When a pool cleaner's pump stops, its loose valve wedge would drop out of its notch; this removable piece closes off part of the inlet below the wedge and keeps it in place. With x forward and z up from the floor under the cleaner's centre, the notch is at (-58.6, 114.6) and the wedge's nose, 41 mm wide, sweeps a 77 mm radius about it; the piece enters from below along a line 71° to the floor, into an 88 mm bore centred on x = -2 at z = 25 that ends at z = 14.5 and has a 46 mm gap in front, and rests on soft treads there. Water also enters by side windows from z = 30 to 47 in cheeks 44 mm apart and must get past, 5 m³/h flows through in all, and 20,000 pieces a year go into chlorinated water.

Two jobs meet here: leave the water a way in, and stand close under the wedge. An 87.4 mm plug fits the 88 mm bore with 0.3 mm all round. A tongue in the front gap keys it, so it goes in one way only. Its plate is 2.5 mm thick and has an inlet of 50 x 26 mm, twice the area of a 28 mm pipe.

Two upright keepers, 2.8 mm thick, rise beside the inlet. Their tops are cut to a 77.8 mm radius about the notch, so the nose swings past with 0.8 mm to spare and the wedge can drop no further than that. They stand 26 mm apart, well inside the cheeks, and water from the windows passes outside them.

It is injection moulded in ASA. Skirt and keepers follow the 71° line of entry, so one straight draw forms them.

The part in CadQuery (millimetres):

```python
"""Baffle. Plugs the axle, keyed by a tongue in its gap, and stands on the foot's treads. It narrows the inlet, and its two keepers,
curved about the apex, stop the hammer from dropping out of its notch when the pump is off. The windows' water passes outside them."""

import math
import cadquery as cq

LEAN, AXIS_X = 45, 56
FLANGE_Z = 25
CHEEK_Y = 25
LOWER_SEAT = 72
SLANT = 71
FRONT_SLOPE = 70
PIVOT_AT = 162
CORE_DRAFT = 0.55
AXLE_R, AXLE_Z, AXLE_BORE_R, AXLE_BORE_X, AXLE_GAP_Y = 48, 14.5, 44, -2, 23  # the disc's axle under the flange
INLET_REAR_X, INLET_FRONT_X, INLET_Y = -14, 36, 13
BAFFLE_T, BAFFLE_PLAY, KEEPER_PLAY, KEEPER_T = 2.5, 0.3, 0.8, 2.8
KEEPER_Z, KEEPER_TOP_X, KEEPER_KNEE_Z = 68.5, 9.5, 49
HAMMER_NOSE = 77


def tan(degrees):
    return math.tan(math.radians(degrees))


PIVOT = (AXIS_X - PIVOT_AT * math.cos(math.radians(LEAN)), 0, PIVOT_AT * math.sin(math.radians(LEAN)))


def level(z, x=0, y=0):
    return cq.Workplane("XY", origin=(x, y, z))


def block(*rows):
    """A drafted block through rectangles (z, x0, x1, y0, y1)."""
    wires = [
        cq.Wire.makePolygon([cq.Vector(x0, y0, z), cq.Vector(x1, y0, z), cq.Vector(x1, y1, z), cq.Vector(x0, y1, z)], close=True)
        for z, x0, x1, y0, y1 in rows
    ]
    return cq.Workplane(obj=cq.Solid.makeLoft(wires, True))


def slant(z):
    """How far the line of draw has run forward, from the flange's underside down to z."""
    return (FLANGE_Z - z) / tan(SLANT)


def leaning(*rows):
    """A round body along the line of draw, through circles (z, radius) about the axle's bore."""
    wires = [cq.Wire.makeCircle(r, cq.Vector(AXLE_BORE_X + slant(z), 0, z), cq.Vector(0, 0, 1)) for z, r in rows]
    return cq.Workplane(obj=cq.Solid.makeLoft(wires, True))


def plate(outline):
    """A plate of the baffle's thickness, from its outline down along the line of draw."""
    face = cq.Face.makeFromWires(outline.val())
    return cq.Workplane(obj=cq.Solid.extrudeLinear(face, cq.Vector(slant(FLANGE_Z - BAFFLE_T), 0, -BAFFLE_T)))


def rear(z):
    return INLET_REAR_X - 1.5 - (z - FLANGE_Z) / tan(LOWER_SEAT)


def front(z):
    return INLET_FRONT_X + 2 - (z - FLANGE_Z) / tan(FRONT_SLOPE)


def thin(z):
    return (z - FLANGE_Z) * tan(CORE_DRAFT)


r, under, rim_z = AXLE_BORE_R - BAFFLE_PLAY, FLANGE_Z - BAFFLE_T, AXLE_Z + 0.05

tongue_r, tongue_y = AXLE_R - 1, AXLE_GAP_Y - BAFFLE_PLAY
tongue_x = math.sqrt(tongue_r**2 - tongue_y**2)
tongue = plate(
    level(FLANGE_Z)
    .moveTo(0, -tongue_y)
    .lineTo(tongue_x, -tongue_y)
    .threePointArc((tongue_r, 0), (tongue_x, tongue_y))
    .lineTo(0, tongue_y)
    .close()
)
inlet = plate(
    level(FLANGE_Z, (INLET_REAR_X + INLET_FRONT_X) / 2)
    .rect(INLET_FRONT_X - INLET_REAR_X - 2 * 4, 2 * INLET_Y - 2 * 4)
    .offset2D(4)
)

rows = ((FLANGE_Z, front(FLANGE_Z)), (KEEPER_KNEE_Z, front(KEEPER_KNEE_Z)), (KEEPER_Z, KEEPER_TOP_X))
keeper = block(*[(z, rear(z), x, INLET_Y + thin(z), INLET_Y + KEEPER_T - thin(z)) for z, x in rows])
hammer = cq.Workplane("XZ", origin=PIVOT).circle(HAMMER_NOSE + KEEPER_PLAY).extrude(CHEEK_Y, both=True)

baffle = (
    leaning((rim_z, r - 0.15), (FLANGE_Z, r))
    .cut(leaning((rim_z, r - BAFFLE_T + 0.15), (under, r - BAFFLE_T)))
    .union(tongue)
    .cut(inlet)
    .union(keeper)
    .union(keeper.mirror("XZ"))
    .cut(hammer)
)

result = baffle
```
